A torque sensor turns with the shank of a powered left knee, and its 2 mm lead must follow through 160 degrees without snagging. This part houses the lead's coil. Positions are from the knee axis; heights are from the fixed knee plate's inner face.

- Knee plate: 74 mm bore to be covered, since the drive's output turns behind it. The plate gets warm from the motor.
- Sensor: its flat back turns at height 4.0; its 33 mm hub passes through the middle and meets the drive's 33.9 mm output nose, which turns with it, at height 1.0.
- Lead: one flat spiral, from radius 28.3 at its fixed end to 17.8 at the hub. It leaves on a tangent, from a point 14.2 below and 24.5 ahead of the axis.
- Lead clip: outside the coil, with an M3 screw 10.2 above and 44.3 ahead of the axis.
- A fixed stop housing comes down round it, leaving 1.0 mm of height between radii 31.75 and 39.5.
- 50 a year.

The whole coil has 4 mm of height, so this is a shallow tray, and the sensor's back serves as its lid. I print it flat and solid. ASA keeps its shape on the warm plate better than PETG would.

The floor is 0.9 mm thick and 78.6 mm across. It covers the 74 mm bore with 2.3 mm to spare all round, and its rim slips under the stop housing, which holds it down. A 34.8 mm hole clears the turning output nose by 0.45 mm.

The wall has a 59 mm bore, which leaves 0.2 mm outside the lead's largest turn. It rises to 3.6 mm, 0.4 short of the sensor. Between floor and sensor 3.1 mm remain: enough for the 2 mm lead to slide, too little for one turn to climb over another.

A 2.6 mm gap in the wall lets the lead out along its tangent. An ear with a 3.4 mm hole lies under the lead clip, whose screw keeps the tray from turning.

The model, in FreeCAD:

```python
"""Lead cassette left."""

from math import cos, radians, sin
import FreeCAD as App
import Part
from FreeCAD import Vector

CLEARANCE = {2.5: 2.9, 3: 3.4, 4: 4.5, 5: 5.5}  # ISO 273, medium
CASSETTE_D, CASSETTE_BORE, CASSETTE_FLOOR = 78.6, 34.8, 0.9
CASSETTE_ROOM_D, CASSETTE_WALL, CASSETTE_HEIGHT, CASSETTE_OUTLET = 59, 2, 3.6, 2.6
SPIRAL_R = 28.3
SPIRAL_START = 120
LEAD_CLIP_OUT = 31
LEAD_CLIP_REACH = 5
CASSETTE_EAR = 9


def polar(r, angle, centre=(0, 0)):
    return (centre[0] + r * cos(radians(angle)), centre[1] + r * sin(radians(angle)))


def make_lead_cassette_right():
    """Lies on the knee plate and shuts its bore; the sensor's back is its lid."""
    ear_length = LEAD_CLIP_REACH + CASSETTE_EAR + 2
    ear = Part.makeBox(ear_length, CASSETTE_EAR, CASSETTE_FLOOR, Vector(-ear_length / 2, -CASSETTE_EAR / 2, 0))
    ear = ear.makeFillet(3, [e for e in ear.Edges if e.BoundBox.ZLength > CASSETTE_FLOOR / 2])
    ear.Placement = App.Placement(
        Vector(*polar(LEAD_CLIP_REACH / 2 - 1, SPIRAL_START, LEAD_CLIP_AT), 0),
        App.Rotation(Vector(0, 0, 1), SPIRAL_START),
    )
    floor = Part.makeCylinder(CASSETTE_D / 2, CASSETTE_FLOOR).fuse(ear)
    floor = floor.cut(Part.makeCylinder(CASSETTE_BORE / 2, CASSETTE_FLOOR + 2, Vector(0, 0, -1)))
    floor = floor.cut(Part.makeCylinder(CLEARANCE[3] / 2, CASSETTE_FLOOR + 2, Vector(*LEAD_CLIP_SCREW, -1)))

    wall = Part.makeCylinder(CASSETTE_ROOM_D / 2 + CASSETTE_WALL, CASSETTE_HEIGHT)
    wall = wall.cut(Part.makeCylinder(CASSETTE_ROOM_D / 2, CASSETTE_HEIGHT + 2, Vector(0, 0, -1)))
    outlet = Part.makeBox(LEAD_CLIP_OUT, CASSETTE_OUTLET, CASSETTE_HEIGHT + 2, Vector(0, -CASSETTE_OUTLET / 2, -1))
    outlet.Placement = App.Placement(
        Vector(*polar(SPIRAL_R, SPIRAL_START), 0),
        App.Rotation(Vector(0, 0, 1), SPIRAL_START - 90),
    ) * outlet.Placement
    wall = wall.cut(outlet)
    return floor.fuse(wall).removeSplitter()


LEAD_CLIP_AT = polar(LEAD_CLIP_OUT, SPIRAL_START - 90, polar(SPIRAL_R, SPIRAL_START))
LEAD_CLIP_SCREW = polar(LEAD_CLIP_REACH, SPIRAL_START, LEAD_CLIP_AT)

result = make_lead_cassette_right().mirror(Vector(0, 0, 0), Vector(0, 1, 0))
Part.show(result)
```
